This piece ends a small coil strut at the bottom and joins it to a toy car's axle pod.
- Datum: centre of the pivot; z up along the strut, y along the pivot; mm.
- Pivot: a fixed 5.2 post between a shoulder and a washer, 5.2 apart. The strut turns on it and rocks up to 10 degrees each way.
- Spring: 11 outside, 0.65 wire, lower end at z 10.5. It presses with 3.9 N, and 6.2 N when fully compressed.
- Rod: 2.0 steel on the strut's axis, with a 7 long knurled tip that is fixed here. It pulls with up to 7 N when the car is lifted.
- The strut's barrel, 9.4 across, comes down to z 16.2 at full travel and must stop there.
- 400,000 a year; dust and grit.

Three jobs meet here: pivot, spring seat and end stop. One ABS injection moulding does them all; a slide forms the top and the rod's hole.

The eye must rock, so its bore is not a plain cylinder. A crowned land of 5.4 mm bears on the post, and the bore flares by 14 degrees to both sides, more than the 10 needed. But it is the land that sets the limit: with its crown of 1.5 mm radius it binds on the 5.2 post at 12.5 degrees, since cos 12.5° = (2.6 + 1.5) / (2.7 + 1.5). A closer land of 5.3 mm would bind at 8.9 degrees, 1.1 short. The hub is 3.8 mm thick, but the outer ring only 3.0. At 10 degrees the ring's edge reaches 2.3 mm from the middle and stays inside the 2.6 available; at full hub thickness it would touch.

The spring sits on a 13 mm flange, round a 9.4 mm spigot that fits its 9.7 mm inside. The spigot ends at z 16.2, where the barrel lands on it, so hard knocks bypass the rod.

The rod's tip is pressed into a 1.97 mm hole, 7 mm deep, with a chamfered mouth. The knurl holds it against the pull.

CAD program (CadQuery, mm):

```python
"""Strut eye. Lower eye with the spring's seat; the barrel meets its top at full travel."""

from math import cos, hypot, radians, sin, tan
import cadquery as cq

WHEELBASE = 188
WHEEL_R = 40
POD_PITCH = 7  # each pod's outer end points down
ROD_PRESS = 0.03
RUN = 0.2  # play of the eye's land on the post; with 0.1 it would bind before 10 degrees
STRUT_PIVOTS = ((45.2, 95.2), (-19.5, 10))
LINK_T = 3
EYE_CROWN = 1.5
EYE_FLARE = 14
POST_D = 5.2
STRUT_EYE_D = 10
STRUT_EYE_T = 3.8
SEAT_D = 13
BARREL_D = 9.4
BARREL_END = 26.5
STRUT_TRAVEL = 10
LOW_SEAT = 10.5
ROD_D = 2
ROD_GRIP = 7


def span(pivots):
    """Distance between a strut's two pivots; the lower one is given in the pitched pod's frame."""
    (x, z), (u, w) = pivots
    pitch = radians(POD_PITCH)
    lower_x = WHEELBASE / 2 + u * cos(pitch) + w * sin(pitch)
    lower_z = WHEEL_R - u * sin(pitch) + w * cos(pitch)
    return hypot(lower_x - x, lower_z - z)


STRUT_L = span(STRUT_PIVOTS)


def eye_hub(d, t):
    return (
        cq.Workplane("XY")
        .polyline([(0, -t / 2), (d / 2, -t / 2), (d / 2 + 0.6, -LINK_T / 2), (d / 2 + 0.6, LINK_T / 2), (d / 2, t / 2), (0, t / 2)])
        .close()
        .revolve(360, (0, 0, 0), (0, 1, 0))
    )


def eye_bore(d, t):
    """Its land is an arc, on which the shank or post rolls as the eye rocks."""
    flare = radians(EYE_FLARE)
    r, z = d / 2 + EYE_CROWN * (1 - cos(flare)), EYE_CROWN * sin(flare)
    mouth = r + (t / 2 - z) * tan(flare)
    return (
        cq.Workplane("XY")
        .moveTo(0, -t / 2)
        .lineTo(mouth, -t / 2)
        .lineTo(r, -z)
        .threePointArc((d / 2, 0), (r, z))
        .lineTo(mouth, t / 2)
        .lineTo(0, t / 2)
        .close()
        .revolve(360, (0, 0, 0), (0, 1, 0))
    )


r, top = BARREL_D / 2, STRUT_L - BARREL_END - STRUT_TRAVEL
rod_hole_d = ROD_D - ROD_PRESS

seat = (
    cq.Workplane("XZ")
    .polyline([(0, 5.6), (2.6, 5.8), (3.4, LOW_SEAT - 2.4), (SEAT_D / 2, LOW_SEAT - 2), (SEAT_D / 2, LOW_SEAT - 0.1), (r, LOW_SEAT), (r, top - 0.4), (r - 0.4, top), (0, top)])
    .close()
    .revolve(360, (0, 0, 0), (0, 1, 0))
)
disc = cq.Workplane("XZ").circle((STRUT_EYE_D - 0.6) / 2).extrude(LINK_T / 2, both=True)
neck = cq.Workplane("XY").box(6, LINK_T, LOW_SEAT - 2, centered=(True, True, False))

eye = (
    seat.union(disc)
    .union(neck)
    .union(eye_hub(POST_D + 1.7, STRUT_EYE_T))
    .cut(eye_bore(POST_D + RUN, STRUT_EYE_T))
)

rod_hole = (
    cq.Workplane("XY", origin=(0, 0, top))
    .circle(rod_hole_d / 2)
    .extrude(-ROD_GRIP)
    .faces(">Z")
    .workplane()
    .circle((ROD_D + 0.5) / 2)
    .workplane(offset=-(ROD_D + 0.5 - rod_hole_d) / 2)
    .circle(rod_hole_d / 2)
    .loft(ruled=True, combine=True)
)

result = eye.cut(rod_hole)
```
